- Closes the four control-terminal pockets on top of a relay and marks the settings of two dials.
- Datum: top of the ribs between the pockets for height, the pockets' back wall for depth, the middle rib for x.
- Ribs: 1.8 mm thick, at x 0 and ±10.3; they run on in front of the cover.
- End walls: 39.4 mm apart, each with a groove 0.8 mm deep, 6.1 to 7.7 mm below the rib tops and 8.5 to 12.5 mm forward of the back wall.
- Terminal screws: M3.5 with slot and cross recess, x ±5.15 and ±15.45, 3.9 mm forward; heads 5.6 mm across, 3.3 mm below the rib tops when open and up to 9.2 mm when tightened. They are tightened with the cover on.
- Control wires up to 2.5 mm² enter from the front, over terminals 12.8 mm down.
- Setting dial, 13.4 mm across, at x -13.3; selector, 9 mm, at x 0; both centred 10.4 mm behind the wall. The selector points to the front left (-x) for hand reset and to the front right for automatic. The roof round them is 1.2 mm above the rib tops and recessed 0.85 mm for marks.
- Made 100,000 times a year.

A plate 1.2 mm thick on the ribs ends flush with the roof. A skirt in front reaches 7.4 mm down and leaves 5.4 mm above the terminals for the wires. Slots in the skirt straddle the three ribs.

The cover is injection-moulded in unfilled PA6 V0 because its snaps are short. A slit frees a leg about 1.4 mm thick at each end, and its barb must give about 0.4 mm, 4.5 mm from the root. The strain is 1.5 x 1.4 x 0.4 / 4.5² = 4%, which would be too much for a glass-filled grade.

Four holes of 6.3 mm, with collars 1.8 mm deep, guide the screwdriver to the heads. The No. 2 cross driver usual for M3.5 has a 6 mm shank and would not pass holes of 5.8 mm, which are 0.2 mm too small for it. At 6.3 mm it has 0.3 mm of play, and the 7.4 mm collars keep a wall of 0.55 mm.

A pointer and a broad tab, 0.8 mm thick, reach back over the roof to the dial and the selector. Moulded on, the pointer marks the dial's setting in the cover's own colour without printing. A blank tab would not tell hand reset from automatic, which can restart a motor unexpectedly. So the tab has an H at the left and an A at the right, 2.5 mm high and sunk 0.3 mm.

CAD program (build123d, mm):

```python
"""Auxiliary cover, placed as in the relay: the rib tops lie at z 101.8, the pockets' back wall at y 8.8, and the front faces -y."""

from build123d import *

DRAFT = 0.5
PLAY = 0.15
CUT = Mode.SUBTRACT
SIDES = (-1, 1)
TOP = 103
AUX_PITCH = 10.3
AUX_Y = 4.9
AUX_X = [AUX_PITCH * k for k in (-1.5, -0.5, 0.5, 1.5)]
AUX_RIBS = (-AUX_PITCH, 0, AUX_PITCH)
AUX_HALF = 19.7
AUX_WALL = (8.8, 10.3)
AUX_SEAT = 101.8
SKIRT_Z = 94.4
DIAL = (-13.3, 19.2)


def about(middle, half):
    return middle - half, middle + half


def pull(profile, plane, way, taper, mode):
    """Extrudes a profile from a plane along the vector way, narrowing by taper."""
    body = Solid.extrude(plane * profile.face(), way)
    if taper:
        body = body.draft(body.faces().filter_by(plane, reverse=True), Plane(plane.origin, z_dir=way), taper)
    add(body, mode=mode)


def draw(profile, ys, mode=Mode.ADD):
    """Extrudes an (x, z) profile from ys[0] to ys[1]; what is deeper than 3 mm gets the draft."""
    depth = ys[1] - ys[0]
    pull(profile, Plane.XZ.offset(-ys[0]), (0, depth, 0), DRAFT if abs(depth) > 3.01 else 0, mode)


def outline(points):
    return Face(Wire.make_polygon(points))


def prism(points, ys, mode=Mode.ADD):
    draw(outline(points), ys, mode)


def corners(us, vs):
    return [(us[0], vs[0]), (us[1], vs[0]), (us[1], vs[1]), (us[0], vs[1])]


def row(xs):
    """Repeats features along x."""
    return Locations(*[(x, 0, 0) for x in xs])


def symmetric(edge):
    """An outline from its right half."""
    return edge + [(-x, z) for x, z in edge[::-1]]


def upright(points, zs, mode=Mode.ADD, taper=0):
    """Extrudes an (x, y) outline along z."""
    pull(outline(points), Plane.XY.offset(zs[0]), (0, 0, zs[1] - zs[0]), taper, mode)


def disc(centre, d, zs, mode=Mode.ADD, arc=(0, 360)):
    """An upright cylinder, or its sector between two angles."""
    with Locations(Location((*centre, min(zs)), arc[0])):
        add(Solid.make_cylinder(d / 2, abs(zs[1] - zs[0]), angle=arc[1] - arc[0]), mode=mode)


def index_marks(grow):
    """Outlines of the dial's pointer and the mode tab on the auxiliary cover."""
    x = DIAL[0]
    return [[(x - 2.4 - grow, 8), (x + 2.4 + grow, 8), (x + 0.2 + grow, 12.3 + 2 * grow), (x - 0.2 - grow, 12.3 + 2 * grow)],
            [(-5.5 - grow, 8), (5.5 + grow, 8), (5.5 + grow, 12.7), (5, 13.2 + grow), (-5, 13.2 + grow), (-5.5 - grow, 12.7)]]


half = AUX_HALF - 0.2
with BuildPart() as cover:
    upright(corners(about(0, half), (-1.1, AUX_WALL[0] - PLAY)), (AUX_SEAT, TOP))
    upright(corners(about(0, half), (-1.1, 0.05)), (AUX_SEAT, SKIRT_Z), taper=DRAFT)
    for mark in index_marks(0):
        upright(mark, (TOP - 0.8, TOP))
    with Locations((-3.8, 10, 0)):  # H for hand reset
        upright(symmetric([(0.5, 1.05), (0.5, 0), (0.9, 0), (0.9, 2.5), (0.5, 2.5), (0.5, 1.45)]), (TOP - 0.3, TOP), CUT)
    with Locations((3.8, 10, 0)):  # A for automatic
        upright(symmetric([(0.05, 1.8), (0.7, 0), (1.1, 0), (0.2, 2.5)]), (TOP - 0.3, TOP), CUT)
        upright(corners(about(0, 0.6), (0.6, 1)), (TOP - 0.3, TOP), CUT)
    with row(AUX_X):
        disc((0, AUX_Y), 7.4, (100, AUX_SEAT))
        disc((0, AUX_Y), 6.3, (100, TOP), CUT)  # passes the 6 mm shank of a No. 2 cross driver
    with row(AUX_RIBS):
        prism(symmetric([(2, SKIRT_Z), (1.25, SKIRT_Z + 0.8), (1.15, AUX_SEAT)]), (-2, 1), CUT)
    for side in SIDES:  # a slit frees a snap leg at each end
        prism([(side * x, z) for x, z in ((16.3, SKIRT_Z), (18.2, SKIRT_Z), (18.1, 100), (16.4, 100))], (-2, 0.5), CUT)
        prism([(side * x, SKIRT_Z + z) for x, z in ((19, 0), (19.5, 0), (20.1, 1), (20.1, 1.2), (19, 1.2))], (-1, -0.05))

result = cover.part
```
